- Part: the hood of a toy sports car, in body colour, on a chest unit that also opens to let a robot's head rise.
- Datum: centre plane (x), robot's floor (z), y rearward.
- A hatch 33.4 wide swings up in the middle, so the hood can't cross there behind y = -13.
- The bumper's tongue surrounds the front of the hatch, out to x = ±27.6 and back to y = 27.4, with a skin 1.5 thick; hood and bumper are cemented together. The bumper also takes the front up to about z = 248, and up to about 241 outside x = ±63.
- The frame's cheeks, outer faces near x = ±20.5, take sideways 2.6 mm screws at y = 33, z = 274.
- Headlamp lenses come through the top between x = 28.5 and 62, y = -31 and -11.
- The doors' fender strips shut below it, with their tops at z = 276.7.
- Children will lift the 0.8 kg car by it.
- Bumper and hood go on from the front as one unit.
- 200,000 a year.

With the hatch in the middle, what is left is two wings that would flap separately. A strap about 2.2 mm thick ties them together. It crosses ahead of the hatch, beneath the bumper's tongue, with a rib about 1.3 wide under it, 1.2 at its lower edge. The strap is also the cement face for the bumper.

I mould the hood in ABS with a 1.5 mm skin and paint the outside. Behind the tongue the gap between the wings is about 35.1, so the hatch has about 0.85 on each side. The edge over the doors lies at z = 277.6, which is 0.9 above the fender strips.

Each wing has a tab about 2 mm thick that hangs down beside the frame's cheek, with a 2.9 hole for the screw. The screws go in sideways through the wheel arches, so no head shows on top; a slide in the mould pierces each tab. The lamp openings taper downward with the draw.

The model, in CadQuery:

```python
"""Hood."""

import math
import cadquery as cq

WALL, DRAFT = 1.5, 0.7
GAP = 0.05  # cement line
CLEAR = 2.9
BONNET_END = 27.4
COWL_END = 62
HATCH_X = 16.4
NOSE_SCREW, NOSE_TAB = (33, 274), (20.6, 22.5)  # the screw in each wheel arch as (y, z), and the two faces of its tab as x
NOSE = [
    [(0, -45.5, 218), (0, -44.3, 236), (0, -42, 250), (0, -35.5, 260), (0, -24, 265.5), (0, -12, 270.5), (0, -2, 274)],
    [(20, -44.5, 218), (20, -43.3, 236), (19.5, -40.7, 249), (18, -33.5, 258.5), (13, -23, 265.5), (7, -11, 271), (1, -1.6, 274.2)],
    [(42, -38, 218), (42, -36.8, 236), (41, -34.5, 248), (38, -28, 257), (29, -17, 267), (14, -6, 272.5), (1.4, -0.8, 274.5)],
    [(63, -28, 218), (62.3, -26.8, 236), (60.5, -24.5, 249), (56.5, -18.5, 261), (44, -8, 270.5), (22, 0, 274.5), (1.5, 1, 275)],
    [(71.5, -12, 218), (71, -11.5, 236), (70, -10, 253), (66, -5, 269), (52, 3, 277), (27, 8, 277), (1.5, 8, 277.5)],
    [(73, 12, 218), (72.5, 12, 238), (71.5, 13, 260), (68.5, 15, 279), (55, 18, 284), (30, 20, 280.5), (1.5, 20, 281.5)],
    [(73, 38, 218), (72.5, 38, 238), (71.5, 38, 262), (68, 38, 281), (55, 38, 285.5), (30, 38, 284), (1.5, 38, 285)],
    [(73, 68, 218), (72.5, 68, 238), (71, 68, 260), (66, 68, 277), (54, 68, 282), (30, 68, 285.5), (1.5, 68, 287)],
]


def spot(axis, u, v, w):
    """(u, v) across the axis and w along it: (y, z) across x, (x, z) across y, (x, y) across z."""
    return cq.Vector(*{"x": (w, u, v), "y": (u, w, v), "z": (u, v, w)}[axis])


def lean(depth, angle=DRAFT):
    return abs(depth) * math.tan(math.radians(angle))


def whole(half):
    """A symmetric outline from its +x half."""
    return [*half, *((-p[0], *p[1:]) for p in reversed(half) if p[0])]


def box(u0, u1, v0, v1):
    return [(u0, v0), (u1, v0), (u1, v1), (u0, v1)]


def corners(points, grow, growths):
    """Where each corner (u, v) or (u, v, radius) of the grown outline begins and ends, its centre and its turn."""
    if sum(a[0] * b[1] - a[1] * b[0] for a, b in zip(points, points[1:] + points[:1])) < 0:
        points = points[::-1]
    out = []
    for before, here, after in zip(points[-1:] + points, points, points[1:] + points[:1]):
        a, b = (complex(q[0] - p[0], q[1] - p[1]) / math.dist(p[:2], q[:2]) for p, q in ((before, here), (here, after)))
        turn = math.atan2((b / a).imag, (b / a).real)
        tip = complex(*here[:2]) - 1j * grow * (a + b) / (1 + math.cos(turn))
        sense = math.copysign(1, turn)
        r = here[2] + grow * sense if len(here) > 2 and here[2] and min(here[2] + g * sense for g in growths) > 0.15 else 0
        run = r * math.tan(abs(turn) / 2)
        out.append((tip - a * run, tip + b * run, tip - a * run + 1j * a * math.copysign(r, turn), turn if r else 0))
    return out


def prism(points, axis, root, tip, draft=DRAFT, grow=0.0):
    """An extrusion that narrows by its draft from root to tip."""
    growths = [grow, grow - lean(tip - root, draft)]
    low, high = (corners(points, g, growths) for g in growths)
    normal = spot(axis, 1, 0, 0).cross(spot(axis, 0, 1, 0))

    def at(c, w):
        return spot(axis, c.real, c.imag, w)

    faces = []
    for k, (a, b) in enumerate(zip(low, high)):
        if abs(a[0] - low[k - 1][1]) > 1e-6:
            side = [at(low[k - 1][1], root), at(a[0], root), at(b[0], tip), at(high[k - 1][1], tip)]
            faces.append(cq.Face.makeFromWires(cq.Wire.makePolygon(side, close=True)))
        if a[3]:
            # the round of a corner is the curved face of a wedge turned about the corner's centre
            centre = at(a[2], root)
            profile = cq.Wire.makePolygon([centre, at(a[0], root), at(b[0], tip), at(a[2], tip)], close=True)
            wedge = cq.Solid.revolve(profile, [], abs(math.degrees(a[3])), centre, centre + normal * math.copysign(1, a[3]))
            faces.extend(f for f in wedge.Faces() if f.geomType() != "PLANE")
    for w, ring in ((root, low), (tip, high)):
        edges = []
        for k, (start, end, centre, turn) in enumerate(ring):
            if abs(start - ring[k - 1][1]) > 1e-6:
                edges.append(cq.Edge.makeLine(at(ring[k - 1][1], w), at(start, w)))
            if turn:
                middle = centre + (start - centre) * complex(math.cos(turn / 2), math.sin(turn / 2))
                edges.append(cq.Edge.makeThreePointArc(at(start, w), at(middle, w), at(end, w)))
        faces.append(cq.Face.makeFromWires(cq.Wire.assembleEdges(edges)))
    return cq.Solid.makeSolid(cq.Shell.makeShell(faces))


def smooth(points, rounds):
    """Cuts the corners of a row of control points; its ends stay."""
    for _ in range(rounds):
        pairs = list(zip(points, points[1:]))
        points = [
            points[0],
            (points[0] + points[1]) * 0.5,
            *(a + (b - a) * f for a, b in pairs[1:-1] for f in (0.25, 0.75)),
            (points[-2] + points[-1]) * 0.5,
            points[-1],
        ]
    return points


def skin(net, inset, inward):
    """All that lies behind a sculpted skin, seen along inward; inset moves the skin in along its normals."""
    inward = cq.Vector(*inward)
    rows = [smooth([cq.Vector(*p) for p in row], 2) for row in net]
    grid = [smooth(list(column), 2) for column in zip(*rows)]

    def near(line, k):
        return line[min(k + 1, len(line) - 1)] - line[max(k - 1, 0)]

    normals = [[near(line, j).cross(near([other[j] for other in grid], i)).normalized() for j in range(len(line))] for i, line in enumerate(grid)]
    sense = math.copysign(1, sum(n.dot(inward) for line in normals for n in line))
    points = [[p + n * (sense * inset) for p, n in zip(*lines)] for lines in zip(grid, normals)]
    face = cq.Face.makeSplineApprox(points, tol=0.04, minDeg=3)
    return cq.Solid.extrudeLinear(face, inward)


def round_the_end(rows):
    return [[(-x, y, z) for x, y, z in row] for row in rows[:0:-1]] + rows


def nose(inset):
    return skin(round_the_end(NOSE), inset, (0, 0, -100))


def pair(*solids):
    return cq.Workplane("XY").newObject([*solids, *(s.mirror("YZ") for s in solids)])


STRAP = whole([(23, -27, 2), (33, -18, 2), (33, -8, 2), (27, -8), (21, -14.6)])
FRONT_ARCH = [(-2.2, 200), (-1.4, 242, 30), (3.5, 261, 25), (19, 277.6, 25), (80, 277.6), (80, 200)]
FASCIA = [(80, 226.1), (80, 241.4), (63, 241.4), (61, 248)]
TONGUE = [(27.6, 248), (27.6, 300)]
LAMP = [(28.5, -31.3, 0.8), (44, -27.5, 30), (61, -19, 1), (62, -11, 1.5), (48, -15, 20), (36, -23, 10)]
HOOD_SEAM, HOOD_SEAM_Z = [(60.5, -18), (68.4, -7.6, 25), (70.2, 5), (80, 5), (80, -18)], 257


def bumper_zone(outline, grow=0.0):
    return prism(whole(outline), "y", BONNET_END + grow, -50, 0.6, grow)


def front_arches():
    return pair(prism(FRONT_ARCH, "x", 44, 90, 0))


def hood_gap():
    """Where the hatch lies behind the bumper."""
    return prism(box(-HATCH_X - 1, HATCH_X + 1, BONNET_END - 1, 70), "z", 270, 300, -DRAFT)


(y, z), (x0, x1) = NOSE_SCREW, NOSE_TAB
inner = nose(0.8)

outline = prism(whole([(85, -60), (85, 46), (58, 55), (30, COWL_END)]), "z", 230, 300)
hood = cq.Workplane(obj=nose(0).intersect(outline)).cut(nose(WALL), clean=False)

# a ribbed strap under the bumper ties the wings together
strap = prism(STRAP, "z", 275, 250).intersect(inner).cut(nose(WALL + 2.3))
rib = prism(box(-30, 30, -18.6, -17), "z", 275, 258.5).intersect(nose(WALL + 1))
hood = hood.union(strap, clean=False).union(rib, clean=False)

hood = (
    hood.cut(bumper_zone(FASCIA + TONGUE, 0.15).cut(nose(WALL + GAP)), clean=False)
    .cut(front_arches(), clean=False)
    .cut(hood_gap(), clean=False)
)

tab = prism(box(x0 - 0.1, x1 + 0.1, y - 4.6, y + 5), "z", 286, z - 3.4, 0.52).intersect(inner)
hood = hood.union(pair(tab), clean=False)

screw = cq.Workplane("YZ", origin=(x0 - 1, y, z)).circle(CLEAR / 2).extrude(x1 - x0 + 2).val()
hood = (
    hood.cut(pair(prism(LAMP, "z", 270, 245, 0.6)), clean=False)
    .cut(pair(screw), clean=False)
    .cut(pair(prism(HOOD_SEAM, "z", 270, HOOD_SEAM_Z, 1)), clean=False)
)

result = hood
```
